In a tilting saw unit, a motor bracket swings on a 10 mm pin. One end of the pin sits in a steel tube; this part holds the other end. The datum is where the pin's axis meets the tube's side, with x along the pin away from the tube, y to the rear and z up.

- The tube's flat side spans z = −19 to 31.
- A steel end plate closes the unit at y = −68. Tube and end plate are mild steel and can be welded to.
- The bracket's sleeve and its washer fill x = 0 to 70.5. The bracket needs the space up to z = 24.
- A 1.5 mm shield plate is screwed to the side facing the blade, by an M4 screw at y = 2, z = −32. The blade runs at x = 82.5.
- Behind y = 15 the space belongs to the dust hood.
- The pin loads this part with about 200 N, in any direction across its axis.
- Both pin bores must line up.
- Yearly need: 1,500.

The pin's free end is 70 mm from the tube, so the ear needs a stiff way back to it. I fold one 4 mm plate into an L. The upright leg carries the pin, and the flange reaches over the bracket to the tube. Welded there and to the end plate, it is held along two edges at right angles. A flat ear on the end plate alone would be free to bend along the pin.

Mild steel S235 is laser-cut, folded, tapped and welded. The pin's pressure is only 200 / (10 × 4) = 5 MPa, so 4 mm is ample.

The flange's underside is at z = 27, 3 mm above the bracket's space, and its top ends with the tube's flat side at z = 31. A tongue at the lower edge reaches z = −44 to take the M4 screw. The pivot bore is 10.03 mm and is reamed in line with the tube's after welding, as the weld would pull a finished bore out of line.

CAD program (FreeCAD, mm):

```python
"""Pivot ear. The brief's datum lies at (-82.5, -110, -60) here; the axes point the same way."""

import FreeCAD as App
import Part
from FreeCAD import Vector

PLATE_T = 4
CRADLE_Y = 182
SPINE_X = -82.5
SPINE_TOP = -24
EAR_X = -12
PIVOT = (0, -110, -60)
HOOD_FRONT = -95
HOOD_SCREWS = ((-108, -92), (16, -65))

front, face = PLATE_T - CRADLE_Y, EAR_X + PLATE_T
top = SPINE_TOP - 5


def edge_at(shape, x, y, z):
    """The edge whose middle lies nearest to the point."""
    point = Vector(x, y, z)
    return min(shape.Edges, key=lambda e: e.CenterOfMass.distanceToPoint(point))


# The bent sheet; the inner radius is one thickness.
profile = [
    (face, -85),
    (face, top),
    (SPINE_X, top),
    (SPINE_X, top - PLATE_T),
    (EAR_X, top - PLATE_T),
    (EAR_X, -85),
]
wire = Part.makePolygon([Vector(x, HOOD_FRONT, z) for x, z in profile + profile[:1]])
sheet = Part.Face(wire).extrude(Vector(0, front - HOOD_FRONT, 0))
mid_y = (HOOD_FRONT + front) / 2
sheet = sheet.makeFillet(2 * PLATE_T, [edge_at(sheet, face, mid_y, top)])
sheet = sheet.makeFillet(PLATE_T, [edge_at(sheet, EAR_X, mid_y, top - PLATE_T)])

profile = [(HOOD_FRONT, -85), (HOOD_FRONT, -104), (-120, -104), (-130, -85)]
wire = Part.makePolygon([Vector(EAR_X, y, z) for y, z in profile + profile[:1]])
tab = Part.Face(wire).extrude(Vector(PLATE_T, 0, 0))
tab = tab.makeFillet(
    8, [edge_at(tab, EAR_X + PLATE_T / 2, y, z) for y, z in profile[1:3]]
)

holes = [
    Part.makeCylinder(d / 2, PLATE_T, Vector(EAR_X, y, z), Vector(1, 0, 0))
    for d, (y, z) in ((10.03, PIVOT[1:]), (4, HOOD_SCREWS[0]))
]

result = sheet.fuse(tab).removeSplitter().cut(holes)
Part.show(result)
```
